A long air cylinder is held only by its nose, and its barrel sticks out 660 mm. Design the strut that runs alongside and steadies the barrel partway.

Datum: the strut's near end, on its own axis.
- Near end: it lies on a bracket's flat shelf, which supports it to 31 mm. The shelf has clearance holes for M3 screws at 14 and 26 mm.
- Far end, at 192 mm: a barrel holder butts against it and is pulled on by one M3 screw along the axis.
- The barrel, 17.3 mm across, runs parallel and leaves 16.3 mm above the shelf. On one side a guide block stands 8 mm from the axis.

If someone brushes the cylinder's end with 20 N, the holder passes about 60 N sideways, 211 mm from the datum. The fitter should be able to shift the strut a little lengthwise before tightening. 150 a year, indoors.

Slotted 15 x 15 mm profile in 6063-T6 fits under the barrel and beside the guide block, with 1.3 and 0.5 mm to spare. It is sold by the metre, so the part is a saw cut of 192 mm and one tapped hole, then anodised.

The slots spare work at the near end. Two M3 nuts in the lower slot take the shelf's screws, need no drilling, and let the strut slide before it is clamped. The far end gets an M3 thread 9.5 mm deep in the solid core.

The weakest place is the grip on the shelf. With two screws only 12 mm apart, the 60 N acts 191 mm from their middle, so one of them must hold 60 × 191 / 12 + 30 = 985 N by friction. An M3 screw clamps with about 2000 N, which at a friction of 0.15 holds 300 N, so the strut swings at about a third of the load. The bracket's designer is therefore asked to lengthen the shelf, which is 13 mm wide and 6.3 mm thick, from 31 to 69 mm, with its holes at 14 and 64 mm. Then a screw has to hold at most 60 × 172 / 50 + 30 = 236 N. The strut suits either shelf, as its nuts slide to wherever the holes are, but only the longer one holds it.

On the longer shelf, the strut itself is most stressed at the outer screw. There 60 N on a 147 mm lever makes 8820 N·mm. The section's modulus is about 390 mm³, so the stress is 23 MPa, and the strut's bending moves the holder about 0.4 mm. The shelf bends sideways too, which adds up to 0.7 mm. About 1 mm in all is stiff enough to steady a barrel, though not to make it a handle. The model below has only the strut.

The part in CadQuery (millimetres):

```python
"""Support profile."""

import cadquery as cq

PITCH = {2: 0.4, 2.5: 0.45, 3: 0.5, 4: 0.7, 5: 0.8, 6: 1, 8: 0.75, 9.73: 0.907, 16: 1.5}  # M8 and M16 are fine; 9.73 is G1/8
CORE = {2: 1.6, 2.5: 2.05, 3: 2.5, 4: 3.3, 5: 4.2, 6: 5, 8: 7.25, 9.73: 8.8, 16: 14.5}
PROFILE_X = (238, 430)
PROFILE_W = 15
SLOT_MOUTH = 3.2
SLOT_LIP = 1.1
SLOT_W = 5.7
SLOT_DEEP = 4.2


def tap(plane, m, depth):
    """A blind tapped hole; the core hole runs on under the thread."""
    thread = cq.Workplane(plane).circle(m / 2).extrude(-depth)
    core = cq.Workplane(plane).circle(CORE[m] / 2).extrude(-(depth + 1.6 * PITCH[m]))
    return thread.union(core)


def profile_section():
    """The corners of a 15 x 15 slotted profile."""
    h, neck = PROFILE_W / 2, SLOT_MOUTH / 2
    half = [(neck, h), (neck, h - SLOT_LIP), (SLOT_W / 2, h - SLOT_LIP), (SLOT_W / 2, h - 3.5), (2.1, h - SLOT_DEEP)]
    side = [(h, h - 0.6), (h - 0.6, h), *half, *[(-u, v) for u, v in reversed(half)]]
    return [p for u_v in (lambda u, v: (u, v), lambda u, v: (-v, u), lambda u, v: (-u, -v), lambda u, v: (v, -u)) for p in (u_v(*c) for c in side)]


length = PROFILE_X[1] - PROFILE_X[0]
profile = cq.Workplane("YZ").polyline(profile_section()).close().extrude(length)
profile = profile.cut(tap(cq.Plane.named("YZ", origin=(length, 0, 0)), 3, 9.5))

result = profile
```
